Tubes and mains wiring rise behind the insulation of a benchtop vacuum drying oven, and this panel closes them in over the full height of cabinet and hood. With heights from the bench, it stands on the base at 6.5 mm and reaches the hood's underside at 582.5 mm, between sides 423 mm apart; its fixing points lie 10 mm in from its outer face, at x ±64 and ±192 below, at x ±83 above, and at heights 34, 151, 268, 385, 452 and 558 on both sides. The insulation ends 33 mm short of the outer face, and the gap between must stay cool without a fan; the cord's bush, 15.9 mm across with flats 14 mm apart above and below, sits 20 mm left of the middle as seen from behind, at height 462, and the yearly need is 400.

With no fan, the gap behind the insulation can only be cooled by air that rises through it. I give the panel two rows of slots, centred 60 and 535 mm above the bench, so that air enters low and leaves high, 475 mm further up.

Each row has 25 upright slots of 40 × 4 mm at a pitch of 12 mm, an open area of 25 × 157 = 3,900 mm². A finger can't pass a 4 mm slot, which matters with mains wiring behind it.

The panel is one piece of 1.5 mm DC01 steel, laser-cut, folded and enamelled. The laser cuts the slots with the outline, so they need no tool. Flanges 18 mm deep on all four edges stiffen the tall sheet, and their 2.7 mm holes take 3.5 mm tapping screws from base, sides and hood.

The hole for the cord's bush has the bush's two flats, so a twisted cord can't turn it.

CAD program (CadQuery, mm):

```python
"""Back panel, drawn lying down, its outer face up on z = 0.

Seen from behind, x runs to the right and y up from the panel's middle, 294.5 mm above the bench.
"""

import cadquery as cq

WIDTH = 426
HEIGHT = 584
FOOT_H = 5
SHEET = 1.5  # bent at a radius of one thickness
FLANGE = 18
INNER_W = WIDTH - 2 * SHEET
FLOOR_Z = FOOT_H + SHEET
ROOF_Z = HEIGHT - SHEET
SEAM = 10  # screw line from a folded panel's face
PILOT = 2.7
SEAM_X = (-192, -64, 64, 192)
SEAM_Z = (34, 151, 268, 385)
HOOD_X, HOOD_Z = (-83, 83), (452, 558)
VENT_SLOT, VENT_PITCH, VENT_COUNT, VENT_Z = (40, 4), 12, 25, (60, 535)  # back panel
CORD_X = 20
CORD_Z = 462
CORD_HOLE, CORD_FLATS = 15.9, 14


def channel(plane, width, length):
    """A sheet with its face on z = 0 and a flange bent down along each side."""
    x, t = width / 2, SHEET
    return (
        cq.Workplane(plane)
        .moveTo(-x, -FLANGE)
        .lineTo(-x, -2 * t)
        .tangentArcPoint((2 * t, 2 * t))
        .lineTo(x - 2 * t, 0)
        .tangentArcPoint((2 * t, -2 * t))
        .lineTo(x, -FLANGE)
        .lineTo(x - t, -FLANGE)
        .lineTo(x - t, -2 * t)
        .tangentArcPoint((-t, t))
        .lineTo(-x + 2 * t, -t)
        .tangentArcPoint((-t, -t))
        .lineTo(-x + t, -FLANGE)
        .close()
        .extrude(length / 2, both=True)
    )


def drills(plane, points, depth, both=False):
    return cq.Workplane(plane).pushPoints(points).circle(PILOT / 2).extrude(depth, both=both)


middle = (FLOOR_Z + ROOF_Z) / 2
h = ROOF_Z - FLOOR_Z

# A panel between the cabinet's sides: its face on z = 0, four flanges down with their pilot holes.
panel = channel("XZ", INNER_W, h - 4 * SHEET).union(channel("YZ", h, INNER_W - 4 * SHEET))
panel = (
    panel.cut(drills("YZ", [(z - middle, -SEAM) for z in SEAM_Z + HOOD_Z], WIDTH / 2, both=True))
    .cut(drills("XZ", [(x, -SEAM) for x in HOOD_X], -HEIGHT / 2))
    .cut(drills("XZ", [(x, -SEAM) for x in SEAM_X], HEIGHT / 2))
)

cord = cq.Workplane("XY", origin=(-CORD_X, CORD_Z - middle, 0))
panel = panel.cut(
    cord.circle(CORD_HOLE / 2)
    .extrude(-SHEET)
    .intersect(cord.rect(CORD_HOLE + 2, CORD_FLATS).extrude(-SHEET, combine=False))
)

for z in VENT_Z:
    panel = panel.cut(
        cq.Workplane("XY", origin=(0, z - middle, 0))
        .rarray(VENT_PITCH, 1, VENT_COUNT, 1)
        .slot2D(*VENT_SLOT, angle=90)
        .extrude(-SHEET)
    )

result = panel
```
